- Front housing of a drone's tilting camera.
- Datum: where tilt axis (x, left) and lens axis cross; y aft.
- Camera module: 14.8 wide, 15.1 high, y −1 to +4.8; barrel 11.6 across to y −7, then 9.4 to y −9.5. View 82°. A cover glass, 13 × 10.4 × 0.5, goes before it.
- Left: the tilt motor's rotor, 14.4 across, face at x +9.3, spigot 7 × 1 mm with a flat 2.8 above the axis when the camera is level, bonded in.
- Right: a 6 mm ball bearing, x −12.2 to −14.2. The fork's arm is at x −14.7, with a stop lug straight aft of the axis at radius 4.3 to 6, 24° wide, reaching in to x −13.2. Travel: 130° down, 63° up.
- A back cover joins at y +6.
- The fork's bridge limits the swept radius to 16.2.
- Load: 5 N·mm peak; the whole camera should stay near 9 g.
- 500,000 a year.

Motor and bearing take unequal room, so the housing is lopsided: its left wall is at x 9.3 and its right one at x −12.6, with the lens still on the axis. Glass-filled polyamide keeps 0.9 mm walls stiff enough to hold both seats in line.

The front face is at y −12.2 and narrows to 18 × 15.4 mm. Its corners sweep 14.4 mm, 1.8 mm inside the limit. A recess 1.2 mm deep leads to an 11 × 8.4 mm opening, and the glass is bonded behind it, out of reach of knocks.

On the left a low pad gives the rotor a flat face on the drafted wall. Its spigot sits in a hole through the wall, and the flat clocks the camera. On the right an 11 mm boss carries the bearing. The boss is cut back to radius 4 over 217°, which is the stop lug's travel plus its width, and the ends of the cut are the stops.

It moulds along the lens, with a slide for each side. The module slides in from behind.

CAD program (FreeCAD, mm):

```python
"""Camera shell."""

import math
import FreeCAD as App
import Part
from FreeCAD import Vector

WALL = 0.9
BEARING = (3, 6, 2)
GIMBAL_D = 14.4
STATOR_LENGTH = 2.5
ROTOR_LENGTH = 2.6
AIR_GAP = 0.3
GIMBAL_LENGTH = STATOR_LENGTH + AIR_GAP + ROTOR_LENGTH
SPIGOT_D = 7
SPIGOT_FLAT = 2.8
SPIGOT_LENGTH = 1
YOKE_IN = 14.7
CAMERA_LEFT, CAMERA_RIGHT, CAMERA_HEIGHT = YOKE_IN - GIMBAL_LENGTH, -12.6, 17.2
CAMERA_FRONT = -12.2
CAMERA_KNEE = -4.2
CAMERA_SEAM = 6
BEZEL = (18, 15.4)


def tan(degrees):
    return math.tan(math.radians(degrees))


def along(a, b, at):
    """The second coordinate of the line from a to b, where the first is at."""
    return a[1] + (b[1] - a[1]) * (at - a[0]) / (b[0] - a[0])


def oblong(width, height, radius, y, x=0):
    """A rectangular wire with round corners, square to the y axis."""
    arcs = []
    for sx, sz, start in ((1, 1, 0), (-1, 1, 90), (-1, -1, 180), (1, -1, 270)):
        centre = Vector(x + sx * (width / 2 - radius), y, sz * (height / 2 - radius))
        points = []
        for degrees in (start, start + 45, start + 90):
            a = math.radians(degrees)
            points.append(centre + Vector(radius * math.cos(a), 0, radius * math.sin(a)))
        arcs.append(Part.Arc(*points))
    edges = []
    for arc, following in zip(arcs, arcs[1:] + arcs[:1]):
        edges.append(arc.toShape())
        edges.append(Part.LineSegment(arc.EndPoint, following.StartPoint).toShape())
    return Part.Wire(edges)


def rod(side, d, start, end):
    """A rod on the tilt axis, measured inwards from the yoke's left (1) or right (-1) arm."""
    return Part.makeCylinder(d / 2, end - start, Vector(side * (YOKE_IN - start), 0, 0), Vector(-side, 0, 0))


PIVOT_RACE = 0.5
TILT_RANGE, STOP_RADII, STOP_HALF, STOP_PROUD = (-130, 63), (4.3, 6), 12, 1.5  # the stop's lug spans twice STOP_HALF degrees


def spigot(play=0.0, length=SPIGOT_LENGTH):
    """The rotor's pilot, with a flat that clocks the camera."""
    bar = rod(1, SPIGOT_D + play, GIMBAL_LENGTH - 0.5, GIMBAL_LENGTH + length)
    return bar.cut(Part.makeBox(20, 18, 9, Vector(0, -9, SPIGOT_FLAT + play / 2)))


def camera_face(y, inset=0.0):
    """A section of the camera's housing, y from the tilt axis."""
    grown = min((y - CAMERA_FRONT) / (CAMERA_KNEE - CAMERA_FRONT), 1) ** 0.8 if y > CAMERA_FRONT else 0
    draft = (CAMERA_SEAM - y) * tan(0.7) * grown if y < CAMERA_SEAM else (y - CAMERA_SEAM) ** 2 / 9
    right = along((0, -BEZEL[0] / 2), (1, CAMERA_RIGHT), grown) + inset + draft
    left = along((0, BEZEL[0] / 2), (1, CAMERA_LEFT), grown) - inset - draft
    height = along((0, BEZEL[1]), (1, CAMERA_HEIGHT), grown) - 2 * (inset + draft)
    return oblong(left - right, height, 3.4 - 1.4 * grown - inset, y, (left + right) / 2)


def camera_room(inset=WALL):
    sections = [camera_face(y, inset) for y in (CAMERA_FRONT + 1.2 + inset, CAMERA_FRONT + 4.5, CAMERA_KNEE, CAMERA_SEAM)]
    return Part.makeLoft(sections, True, True)


def camera_seats(side):
    """The seat of the tilt motor's rotor on the left, that of the pivot's bearing on the right."""
    if side > 0:
        return spigot(0.08, SPIGOT_LENGTH + 0.3)
    return rod(side, BEARING[1] + 0.06, 0, PIVOT_RACE + BEARING[2]).fuse(rod(side, 4.6, 0, 5))


def stop_way():
    """The part of the right boss that the stop's lug sweeps."""
    sweep = TILT_RANGE[1] - TILT_RANGE[0] + 2 * STOP_HALF + 0.2
    x0, x1 = -YOKE_IN, -YOKE_IN + STOP_PROUD + 0.2
    r0, r1 = STOP_RADII[0] - 0.3, 7
    section = Part.Face(Part.makePolygon([
        Vector(x0, 0, r0), Vector(x0, 0, r1), Vector(x1, 0, r1), Vector(x1, 0, r0), Vector(x0, 0, r0),
    ]))
    section.rotate(Vector(0, 0, 0), Vector(1, 0, 0), 270 + TILT_RANGE[0] - STOP_HALF - 0.1)
    return section.revolve(Vector(0, 0, 0), Vector(1, 0, 0), sweep)


def make_camera_shell():
    sections = [camera_face(y) for y in (CAMERA_FRONT, CAMERA_FRONT + 2, CAMERA_FRONT + 4.5, CAMERA_KNEE, CAMERA_SEAM)]
    shell = Part.makeLoft(sections, True, True)
    shell = shell.makeFillet(0.7, [e for e in shell.Edges if e.CenterOfMass.y < CAMERA_FRONT + 0.01])
    shell = shell.fuse(rod(1, GIMBAL_D - 3, GIMBAL_LENGTH, GIMBAL_LENGTH + 0.6)).removeSplitter()
    shell = shell.fuse(rod(-1, 11, 0.4, YOKE_IN + CAMERA_RIGHT + 0.7)).removeSplitter()
    for tool in (camera_room(), camera_seats(1), camera_seats(-1), stop_way()):
        shell = shell.cut(tool)
    inset = 1.2 * tan(12)
    recess = Part.makeLoft([
        oblong(15.6, 12.4, 2.4, CAMERA_FRONT),
        oblong(15.6 - 2 * inset, 12.4 - 2 * inset, 2.4 - inset, CAMERA_FRONT + 1.2),
    ], True, True)
    window = Part.Face(oblong(11, 8.4, 1.8, CAMERA_FRONT)).extrude(Vector(0, 4, 0))
    return shell.cut(recess).cut(window).removeSplitter()


result = make_camera_shell()
Part.show(result)
```
